- Closes a small toy plug from above, and lets a second plug sit on top.
- Datum: middle of the joint with the plug's base, z up; the base is 15.8 mm square.
- Base: a raised tongue 13.3 × 4.1 mm, 0.8 mm high, centred at (0, 4.6).
- Four contacts at x = ±0.85 and ±2.55, y = -4. Their heads are 5 mm wide and must be held down at z = 2.3. Their tails rise to z = 4.6.
- The upper plug seats at z = 3.4, on 4.86 mm studs at (±4, 4). A tongue of 9.6 × 3.3 mm at (0, -4) goes 1.9 mm deeper. The upper plug has room for a rim of 12.6 × 6 mm, 1.6 mm high, and is open from there toward -y, where the rim's two feet stand out by 0.7 mm.
- Four ribbon cores, 1.2 mm thick and 6.3 mm across in all, leave toward -y over the base's shelf, which is 8.6 mm wide and ends at y = -13.3. A 0.3 mm rib on the shelf, 1 mm wide at y = -10.7, presses from below.
- Yearly need: 50,000.

The cap repeats the face that the plug itself sits on: two studs and a port. It is ABS like the pieces that it grips, and is welded to the base, so a child can't open it. A flat edge would melt late and unevenly over its 1.2 mm, so a ridge 0.25 mm high and 0.5 mm wide stands under the middle of the walls and melts first in the ultrasonic weld. It stops short of the corners, and at the hood, to keep its melt off the ribbon. The melt spreads under the walls to a film of some 0.05 mm: the welded cap sits that much higher than the sizes below say, and the contacts can rise as far.

The roof is 1.1 mm thick, which puts its underside at z = 2.3, right on the contacts' heads. The port's window is 3.6 mm across, narrower than the 5 mm heads, so they can't rise through it. The rim stands 1.6 mm high and ends 0.4 mm above the contacts' tails.

Walls are 1.2 mm. The 13.4 mm hollow slides over the base's tongue with 0.05 mm at either end, which centres the cap along x for welding. Along y the tongue stops it only one way: the cap can slip 0.2 mm toward +y before its wall meets the contacts' heads. So the welding fixture must press it toward -y, against the tongue.

Toward -y a hood covers the ribbon. Its sides are 0.95 mm thick, its way is 6.7 × 1.6 mm, and a 0.3 mm rib in its roof faces the base's. Together they pinch the 1.2 mm cores to 1 mm, so a tug is held there and not at the contacts. Everything draws along z.

The part in build123d (millimetres):

```python
"""Plug cap. Carries two open studs and a port, so that plugs stack."""

import math
from functools import cache
from build123d import *

U = 8  # pitch of studs and holes
PLAY = 0.1  # each side of a brick stands this far inside the grid
GRIP = 4.8  # the circle that walls and tubes leave for a stud
TIGHT = 0.06  # studs and axles are this much larger than their seats; the system needs moulds that hold these sizes to 0.02
STUD_D, STUD_H = GRIP + TIGHT, 1.6
LEAD = 0.3  # lead-in chamfer
ROOF = 1.1
DRAFT = 0.6
LEAN = math.tan(math.radians(DRAFT))
UP = (Align.CENTER, Align.CENTER, Align.MIN)
DOWN = (Align.CENTER, Align.CENTER, Align.MAX)


def fitted(part, studs=(), seats=(), pins=()):
    """Notes on a piece where its studs or axle ends, its seats and its snap pins lie."""
    part.studs, part.seats, part.pins = list(studs), list(seats), list(pins)
    return part


def row(n):
    return [(i - (n - 1) / 2) * U for i in range(n)]


def size(n):
    return n * U - 2 * PLAY


def oblong(length, width, x=0, y=0, r=0):
    with BuildSketch() as outline:
        with Locations((x, y)):
            RectangleRounded(length, width, r) if r else Rectangle(length, width)
    return outline.sketch


def drafted(outline, low, high, parting=None):
    """An outline raised from low to high, with draft both ways from the parting."""
    parting = low if parting is None else parting
    with BuildPart() as body:
        if high > parting:
            extrude(outline.moved(Pos(Z=parting)), high - parting, taper=DRAFT)
        if low < parting:
            below = extrude(outline.moved(Pos(Z=parting)), parting - low, taper=DRAFT, mode=Mode.PRIVATE)
            mirror(below, Plane.XY.offset(parting))
    return body.part


def turned(profile):
    """A profile of (radius, height) points turned about z."""
    with BuildPart() as body:
        with BuildSketch(Plane.XZ):
            Polygon(*profile, align=None)
        revolve(axis=Axis.Z)
    return body.part


@cache
def stud(bore=0):
    r, top = STUD_D / 2, STUD_D / 2 - LEAN * STUD_H
    return turned([(bore / 2, 0), (r, 0), (top, STUD_H - LEAD), (top - LEAD, STUD_H), (bore / 2, STUD_H)])


HOLLOW_STUD = 3  # bore of an open stud
RIBBON_GRIP = 1  # the ribs of cap and base pinch the ribbon's cores to this
PORT, PORT_WINDOW, PORT_FEET = (12.6, 6), (10, 3.6), 4
PORT_NOTCH = (0.8, 0.4, 1.7)  # in the long sides of a port's window: width, depth and distance from the middle
PORT_DEPTH = 2
GROOVE = (0.6, 0.2)


def port_rim():
    """The raised surround of a four-pole port, with its two feet."""
    with BuildPart() as rim:
        add(drafted(oblong(*PORT, r=1.4), 0, STUD_H))
        with Locations(*[(x, -PORT[1] / 2, 0) for x in (-PORT_FEET, PORT_FEET)]):
            Box(1.1, 1.4, STUD_H, align=UP)
    return rim.part


def port_window():
    with BuildPart() as window:
        add(drafted(oblong(*PORT_WINDOW, r=0.6), -PORT_DEPTH, PORT_DEPTH, PORT_DEPTH))
        with GridLocations(2 * PORT_NOTCH[2], 1, 2, 1):
            Box(PORT_NOTCH[0], PORT_WINDOW[1] + 2 * PORT_NOTCH[1], PORT_DEPTH, align=UP)
    return window.part


PLUG_H, PLUG_SPLIT = 6.4, 3
RELIEF, RELIEF_L, RELIEF_WAY, RELIEF_PANEL = 8.6, 5.4, (6.7, 1.6), (6.6, 3.4)
PLUG_WALL, RIB_H = 1.2, (RELIEF_WAY[1] - RIBBON_GRIP) / 2
RIDGE = (0.5, 0.25)  # width and height of the ridge that melts in the ultrasonic weld


def grip_rib(low):
    """One of the two ribs that pinch the ribbon."""
    with BuildPart() as rib:
        extrude(oblong(RELIEF_WAY[0] - 0.2, 1, y=-U - RELIEF_L / 2).moved(Pos(Z=low)), RIB_H)
    return rib.part


def weld_ridge():
    """The ridge under the middle of the walls; it stops short of the corners, and at the hood."""
    with BuildPart() as side:
        with BuildSketch(Plane.XZ):
            Polygon((-RIDGE[0] / 2, 0), (0, -RIDGE[1]), (RIDGE[0] / 2, 0), align=None)
        extrude(amount=size(2) / 2 - PLUG_WALL, both=True)
    with BuildPart() as ridge:
        with PolarLocations((size(2) - PLUG_WALL) / 2, 4):
            add(side.part)
        with Locations((0, -U, 0)):
            Box(RELIEF, U, U, mode=Mode.SUBTRACT)
    return ridge.part


height = PLUG_H - PLUG_SPLIT
with BuildPart() as cap:
    add(drafted(oblong(size(2), size(2)), 0, height))
    with Locations((0, -U - RELIEF_L / 2 + PLAY + 0.2, 0)):
        Box(RELIEF, RELIEF_L + 0.4, height - 0.6, align=UP)
    with Locations((0, -U - RELIEF_L / 2, height - 0.6)):
        Box(*RELIEF_PANEL, GROOVE[1], align=DOWN, mode=Mode.SUBTRACT)
    Box(size(2) - 2 * PLUG_WALL, size(2) - 2 * PLUG_WALL, height - ROOF, align=UP, mode=Mode.SUBTRACT)
    with Locations((0, -U - RELIEF_L / 2, 0)):
        Box(RELIEF_WAY[0], RELIEF_L + 4, RELIEF_WAY[1], align=UP, mode=Mode.SUBTRACT)
    add(grip_rib(RELIEF_WAY[1] - RIB_H))
    add(weld_ridge())
    with Locations(*[(x, U / 2, height) for x in row(2)]):
        add(stud(HOLLOW_STUD))
    with Locations((0, -U / 2, height)):
        add(port_rim())
        add(port_window(), mode=Mode.SUBTRACT)

result = fitted(cap.part)
```
